A robotic finger ends in a metal spine that needs a body round it, to carry a rubber pad. Datum: middle joint axis, X to the tip, Z toward the palm side.

- The spine is 8 mm wide. Its palm side lies at Z = 1 up to X = 33, then slopes to -2 at X = 45. Its back lies at Z = -9.5 and may stay bare.
- M2 threads in both sides of the spine, at (17, -2.2) and (28, -2.2), for 6 mm screws.
- The pad is 22 × 14 × 2.5 mm, centred at X = 39 with its bed at Z = 4. A 3 mm lip turns down over the finger's end. The rubber must touch first.
- Behind a slanting line from X = 4 at Z = -10 to X = 10 at Z = 8, the next segment swings past.
- Fingers stand 21 mm apart. End before X = 55.
- 32 N on the pad, 44 N from the side.
- 1,200 a year, with no budget for moulds.

The spine carries the finger's load, so this body only has to spread pad and side forces onto it. Sintered PA12, dyed black, gives the rounded shape without a mould.

It is a saddle 18 mm wide, which leaves 3 mm to the neighbour. A slot of 8.2 mm, open at the back, drops over the spine and follows its sloping front, so a push on the pad goes straight onto metal. Side loads go through the slot's walls.

Four screws enter from the sides. Their heads sink to 7.4 mm from the middle and clamp 3.3 mm of nylon, so a 6 mm screw still has 2.6 mm in the spine.

The pad's bed is 0.1 mm larger all round and open over the end, where the lip turns down. The pad stands 1.3 mm proud of the nylon.

The rear edge slants to clear the next segment, and a 2 mm lip, raised 0.5 mm, runs along it.

The part in CadQuery (millimetres):

```python
"""Fingertip. A saddle over the spine, which stays bare along the finger's back."""

import math
import cadquery as cq

TIP_LENGTH = 49
SPINE_WIDTH = 8
TIP_SCREWS, TIP_SCREW_SEAT = [(17, -2.2), (28, -2.2)], 7.4
PAD_LENGTH, PAD_WIDTH, PAD_THICK, PAD_CORNER, PAD_LIP, PAD_PROUD = 22, 14, 2.5, 4, 3, 1.3
FINGER_PAD = (39, 0, 4)
SADDLE_EDGE, SADDLE_LIP, SADDLE_LIP_PROUD = [(4.2, -10), (10.2, 8)], 2, 0.5  # the fingertip's slanting rear edge, and the lip along it
FINGERTIP_ROWS = [(4, -8.5, 8.5, -8, 5, (4, 3), -1), (16, -9, 9, -8, 5, (4, 3), -1), (30, -9, 9, -7.5, 5.3, (5, 3), -0.5),
                  (41, -9, 9, -5, 5.6, (5, 3), 1), (TIP_LENGTH, -8.8, 8.8, -3.6, 5.8, (5, 3), 1.5)]
SIDES = (1, -1)


def across(corners, width):
    """Extrudes a side view (x, z) evenly to both sides."""
    return cq.Workplane("XZ").polyline(corners).close().extrude(width / 2, both=True)


def section(x, y0, y1, z0, z1, above, below, mid):
    """A superellipse across X."""
    y, half, edges = (y0 + y1) / 2, (y1 - y0) / 2, []
    for high, power in ((z1 - mid, above), (z0 - mid, below)):
        fine = []
        for k in range(401):
            t = k * math.pi / 400
            u = math.copysign(abs(math.cos(t)) ** (2 / power), math.cos(t))
            rise = math.sin(t) ** (2 / power) if 0 < k < 400 else 0
            fine.append((x, y + half * u, mid + rise * high))
        run = [0]
        for a, b in zip(fine, fine[1:]):
            run.append(run[-1] + math.dist(a, b))
        points, i = [fine[0]], 0
        for k in range(1, 12):
            s = run[-1] * k / 12
            while run[i + 1] <= s:
                i += 1
            points.append(tuple(a + (b - a) * (s - run[i]) / (run[i + 1] - run[i]) for a, b in zip(fine[i], fine[i + 1])))
        points.append(fine[-1])
        ends = [cq.Vector(0, 0, math.copysign(run[-1] / 12, s * high)) for s in SIDES]
        edges.append(cq.Edge.makeSpline([cq.Vector(*p) for p in points], tangents=ends, parameters=list(range(13)), scale=False))
    return cq.Wire.assembleEdges(edges)


def rounded(row, depth):
    """Rows that close the far end over that depth, flat with a rounded edge."""
    x, y0, y1, z0, z1, *shape = row
    rows = []
    for f in (0.12, 0.2, 0.3, 0.4, 0.5, 0.6, 0.7, 0.8, 0.87, 0.93, 0.97, 0.99, 1):
        edge = depth * (1 - f)
        rows.append((x - depth * (1 - math.sqrt(1 - f * f)), y0 + edge, y1 - edge, z0 + edge, z1 - edge, *shape))
    return rows[::-1]


def even(rows, count):
    """Rows at even steps, on curves through the given ones that never overshoot them."""
    steps = [math.hypot(b[0] - a[0], max(abs(v - u) for u, v in zip(a[1:5], b[1:5]))) for a, b in zip(rows, rows[1:])]
    rates = [[(v - u) / h for u, v in zip(a, b)] for a, b, h in zip(rows, rows[1:], steps)]
    slopes = [rates[0], *([2 * p * q / (p + q) if p * q > 0 else 0 for p, q in zip(a, b)] for a, b in zip(rates, rates[1:])), rates[-1]]
    out = []
    for i in range(count):
        s, k = i * sum(steps) / (count - 1), 0
        while k < len(steps) - 1 and s > steps[k]:
            s, k = s - steps[k], k + 1
        t, h = s / steps[k], steps[k]
        out.append([(1 + 2 * t) * (1 - t) ** 2 * a + t * (1 - t) ** 2 * h * p + t * t * (3 - 2 * t) * b + t * t * (t - 1) * h * q
                    for a, b, p, q in zip(rows[k], rows[k + 1], slopes[k], slopes[k + 1])])
    return out


def sculpted(rows, wall=0, end=0, count=32):
    """A smooth solid along X through rows; with a wall, the room inside it, which runs past the open ends."""
    rows = [(*r[:5], *r[5], r[6]) for r in rows]
    near = [(rows[max(k - 1, 0)], rows[min(k + 1, len(rows) - 1)]) for k in range(len(rows))]
    rows = [(r[0], *(r[i] + wall * math.hypot(1, (b[i] - a[i]) / (b[0] - a[0])) * (1 if i % 2 else -1) for i in range(1, 5)), *r[5:])
            for r, (a, b) in zip(rows, near)]
    if wall:
        rows[0] = (rows[0][0] - 1, *rows[0][1:])
        rows[-1] = (rows[-1][0] + 1, *rows[-1][1:])
    if end:
        rows = rows[:-1] + rounded(rows[-1], end)
    return cq.Workplane(obj=cq.Solid.makeLoft([section(*r) for r in even(rows, count)]))


def pad_core():
    """What a pad wraps round."""
    front = PAD_LENGTH / 2 - PAD_THICK
    return (
        across([(-PAD_LENGTH, -2 * PAD_LIP), (front, -2 * PAD_LIP), (front, 0), (-PAD_LENGTH, 0)], 2 * PAD_WIDTH)
        .edges(">X and >Z").fillet(1)
    )


def pad_recess():
    """The bed for a pad, open over the tip's end; the nylon round it stays under the rubber."""
    x, y = PAD_LENGTH / 2 + 0.1, PAD_WIDTH / 2 + 0.1
    bottom, rim = -PAD_LIP - 0.1, PAD_THICK - PAD_PROUD
    above = (
        cq.Workplane("XY", origin=(0, 0, rim))
        .box(2 * (x + 5), 2 * PAD_WIDTH, 12 - rim, centered=(True, True, False))
    )
    return (
        cq.Workplane("XY", origin=(-x, -y, bottom))
        .box(2 * x + 5, 2 * y, 12 - bottom, centered=False)
        .edges("|Z and <X").fillet(PAD_CORNER)
        .cut(pad_core())
        .union(above)
    )


lip = (
    sculpted(FINGERTIP_ROWS, 0.2)
    .translate((0, 0, SADDLE_LIP_PROUD + 0.2))
    .intersect(across([(5, 0), *((x + SADDLE_LIP, z) for x, z in SADDLE_EDGE), (5, 8)], 30))
)

part = (
    sculpted(FINGERTIP_ROWS, end=3)
    .union(lip)
    .cut(across([(0, -10), *SADDLE_EDGE, (0, 8)], 30))  # clears the first segment
    .cut(across([(0, -12), (45.2, -12), (45.2, -1.9), (33.4, 1.1), (0, 1.1)], SPINE_WIDTH + 0.2))
    .cut(pad_recess().translate(FINGER_PAD))
)

# clearance holes through both cheeks, and the room for the heads outside them
part = part.cut(cq.Workplane("XZ").pushPoints(TIP_SCREWS).circle(2.3 / 2).extrude(TIP_SCREW_SEAT, both=True))
for s in SIDES:
    part = part.cut(
        cq.Workplane("XZ", origin=(0, s * TIP_SCREW_SEAT, 0)).pushPoints(TIP_SCREWS).circle(4.4 / 2).extrude(-s * 15)
    )

result = part
```
